A battery hatch closes the underside of a robotic mower's tub. It needs a seal that keeps out water jets (IP66).

- The seal lies in a groove on the hatch's upper face. From the hatch's centre, the groove's middle line is a rectangle reaching 36 mm fore and aft and 116 mm to each side, with corner radii of 9 mm.
- The groove is 4.4 mm wide. With the hatch screwed home, 2.4 mm remain between its floor and the flat tub.
- Five screws stand 8 mm outside the line, up to 132 mm apart. Between them the gap may open by 0.3 mm more.
- The hatch is opened a few times in the mower's life, and the seal is used again.
- It lives outdoors in summer heat and light frost.
- 30,000 are needed a year.

The gap sets the section. A round cord of 3.2 mm in a 2.4 mm gap is squeezed by 0.8 / 3.2 = 25%. Where the hatch bows and the gap grows to 2.7 mm, 16% is left, which still seals.

Rubber doesn't shrink in volume, so the groove must have room for it. The cord's 8.0 mm² fills 76% of the groove's 10.6 mm², and it can spread sideways instead of forcing the hatch open.

I choose silicone because it stays springy in frost and recovers after long squeezing, which matters when the same seal goes back in. It is compression moulded as one closed ring with the 9 mm corners formed in. A cut cord would need a glued joint, the likeliest place for a leak, and would have to be coaxed round the corners at assembly.

The model, in FreeCAD:

```python
"""Hatch seal, unsqueezed: x forward from the mower's drive axle, y to the left, z up from the lawn.

The hatch's centre is at x = 61, y = 0, and the tub's flat face at z = 66.
"""

import math
import FreeCAD as App
import Part
from FreeCAD import Vector

DEEP_Z = 66
SEAL_CORD = 3.2
SEAL_GROOVE_DEPTH = 2.4
SEAL_Z = DEEP_Z - SEAL_GROOVE_DEPTH + SEAL_CORD / 2  # middle of the cord
HATCH_SEAL = (25, 97, -116, 116)


def outline(x0, x1, y0, y1, r, z):
    """A rectangle with round corners."""
    m = r * (1 - math.sqrt(0.5))  # from a side to the middle of a corner's arc
    edges = [
        Part.Arc(Vector(x0, y0 + r, z), Vector(x0 + m, y0 + m, z), Vector(x0 + r, y0, z)),
        Part.LineSegment(Vector(x0 + r, y0, z), Vector(x1 - r, y0, z)),
        Part.Arc(Vector(x1 - r, y0, z), Vector(x1 - m, y0 + m, z), Vector(x1, y0 + r, z)),
        Part.LineSegment(Vector(x1, y0 + r, z), Vector(x1, y1 - r, z)),
        Part.Arc(Vector(x1, y1 - r, z), Vector(x1 - m, y1 - m, z), Vector(x1 - r, y1, z)),
        Part.LineSegment(Vector(x1 - r, y1, z), Vector(x0 + r, y1, z)),
        Part.Arc(Vector(x0 + r, y1, z), Vector(x0 + m, y1 - m, z), Vector(x0, y1 - r, z)),
        Part.LineSegment(Vector(x0, y1 - r, z), Vector(x0, y0 + r, z)),
    ]
    return Part.Wire([edge.toShape() for edge in edges])


def cord(path, d):
    """A round cord along a closed path."""
    first = path.Edges[0]
    start = first.valueAt(first.FirstParameter)
    along = first.tangentAt(first.FirstParameter)
    profile = Part.Wire([Part.Circle(start, along, d / 2).toShape()])
    return path.makePipeShell([profile], True, False)


seal = cord(outline(*HATCH_SEAL, 9, SEAL_Z), SEAL_CORD)

result = seal
Part.show(result)
```
